The lower suspension arm of a camera car guides one wheel and takes the push of two shock absorbers. Take the inner hinge axis as datum: a 6 mm pin, held by blocks whose faces are 82 mm apart. The outer hinge is parallel to it at 134.6 mm, also on a 6 mm pin, and there the arm must straddle a hub 28 mm wide; the pin's retainers stand 56.4 mm apart. The shocks' lower eyes sit 81 mm out, 25 mm either side of the middle, each on a sleeve 10.3 mm long with a 4.1 mm bore. A kerb strike pushes the outer pin up with 300 N. The arm swings about 22° in water and grit, it works without lubrication, and 400 are made each year.

Four hundred identical arms a year justify a mould, and PA6-GF30 runs dry on steel pins. I lay the arm flat in the tool, with 1° of draft to both sides, and build it from ribs round open windows to keep the walls thin.

The worst bending is at the shocks: 300 N x 54 mm = 16 N m. The four ribs there add up to about 16 mm of width and are 15.3 mm deep, which gives some 25 MPa. That is why the underside swells to 9 mm below the hinge line near the shocks and tapers to a depth of 13 mm at both ends.

Each shock eye stands in a window between two bosses 10.4 mm apart. An M4 screw enters from the outside, clamps the sleeve and forms its thread in a 3.2 mm hole in the cross boss that joins the inner ribs.

The hinge holes are 6.2 mm. The inner legs span 81.6 mm, and the outer fork opens 28.4 mm for the hub.

The part in build123d (millimetres):

```python
"""Lower wishbone."""

import math
from build123d import *

Y = Vector(0, 1, 0)
SIDES = (1, -1)
UP = (Align.CENTER, Align.CENTER, Align.MIN)
RUNNING = 0.2
PILOT = {3: 2.4, 4: 3.2, 5: 4.0}  # for screws that form their own thread in nylon
DRAFT = 1
LOWER_IN, LOWER_OUT = (32, 77), (165, 56)
SHOCK_Y = 25
SHOCK_LEVER = 81  # along the lower wishbone
LOWER_LENGTH = math.dist(LOWER_IN, LOWER_OUT)
BOX_Y = 41
PIN_D = 6
HUB_HALF = 14
ARM_HALF, ARM_R = BOX_Y - 0.2, 6.5
LOWER_PLAN = [(9, 22, 3), (-8, 22), (-8, ARM_HALF), (8, ARM_HALF), (88, 38, 10), (120, 28, 10), (143, 28), (143, HUB_HALF + 0.2), (107, HUB_HALF + 0.2, 3)]
LOWER_WINDOWS = [[(7, 26, 1), (7, 36.5, 1), (88, 33.6, 5), (103, 28.8, 1), (103, 19.8, 1), (72, 19.8, 3), (42, 2, 2), (13, 19.4, 1), (10.8, 26, 1)],
                 [(107, 18.4, 1.5), (128.5, 18.4, 1.5), (128.5, 23.8, 1.5), (119, 23.8, 4), (107, 27.4, 1.5)]]
LOWER_MIDDLE = [[(12.6, 16, 0.6), (39.2, 0.6)], [(44.8, 0.6), (72.5, 16, 3), (103.4, 16, 1)]]
LOWER_BELLY = 9  # depth under the shocks
EYE_WIDE = 10
EYE_INSIDE, EYE_OUTSIDE, ARM_BOSS = SHOCK_Y - EYE_WIDE / 2 - 0.2, SHOCK_Y + EYE_WIDE / 2 + 0.2, 39


def across(half):
    """An outline that is symmetric about x, from its half at +y."""
    return [*half, *[(p[0], -p[1], *p[2:]) for p in reversed(half)]]


def outline(points, plane=Plane.XY):
    """A face through the points; a third number rounds that corner."""
    if sum(a[0] * b[1] - b[0] * a[1] for a, b in zip(points, points[1:] + points[:1])) < 0:
        points = points[::-1]
    with BuildSketch(plane) as sketch:
        Polygon(*[p[:2] for p in points], align=None)
        for x, y, radius in (p for p in points if len(p) == 3):
            fillet(sketch.vertices().sort_by_distance((x, y, 0))[0], radius)
    return sketch.sketch


def post(at, along, d, length, mode=Mode.ADD):
    """A round boss, or with Mode.SUBTRACT a flat-bottomed hole, in the piece being built."""
    with Locations(Plane(at, z_dir=along)):
        Cylinder(d / 2, length, align=UP, mode=mode)


def drafted(points, half, grow=-1):
    """A prism that leans in (or out, for a window) to both sides of the parting plane."""
    face = outline(points).face().outer_wire()
    edge = face.offset_2d(grow * half * math.tan(math.radians(DRAFT)), Kind.INTERSECTION)
    return Solid.make_loft([edge.translate((0, 0, -half)), face, edge.translate((0, 0, half))], ruled=True)


def lattice(plan, windows, middle):
    """The drafted ribs of a wishbone."""
    add(drafted(across(plan), 10))
    add([drafted([(x, s * y, *r) for x, y, *r in window], 11, 1) for window in windows for s in SIDES] + [drafted(across(window), 11, 1) for window in middle], mode=Mode.SUBTRACT)


end, r = LOWER_LENGTH + ARM_R, ARM_R - 0.05
with BuildPart() as arm:
    lattice(LOWER_PLAN, LOWER_WINDOWS, LOWER_MIDDLE)
    extrude(outline([(-ARM_R, -ARM_R, r), (12, -ARM_R), (SHOCK_LEVER + 5, -LOWER_BELLY), (end - 15, -ARM_R), (end, -ARM_R, r), (end, ARM_R, r), (-ARM_R, ARM_R, r)], Plane.XZ), 50, both=True, mode=Mode.INTERSECT)
    post((SHOCK_LEVER, -EYE_INSIDE, 0), Y, 11, 2 * EYE_INSIDE)
    for s in SIDES:
        post((SHOCK_LEVER, s * EYE_OUTSIDE, 0), s * Y, 11, ARM_BOSS - EYE_OUTSIDE)
        post((SHOCK_LEVER, s * ARM_BOSS, 0), -s * Y, 4.2, ARM_BOSS - EYE_INSIDE, Mode.SUBTRACT)
    post((SHOCK_LEVER, -SHOCK_Y, 0), Y, PILOT[4], 2 * SHOCK_Y, Mode.SUBTRACT)
    for x in (0, LOWER_LENGTH):
        post((x, -50, 0), Y, PIN_D + RUNNING, 100, Mode.SUBTRACT)

result = arm.part
```
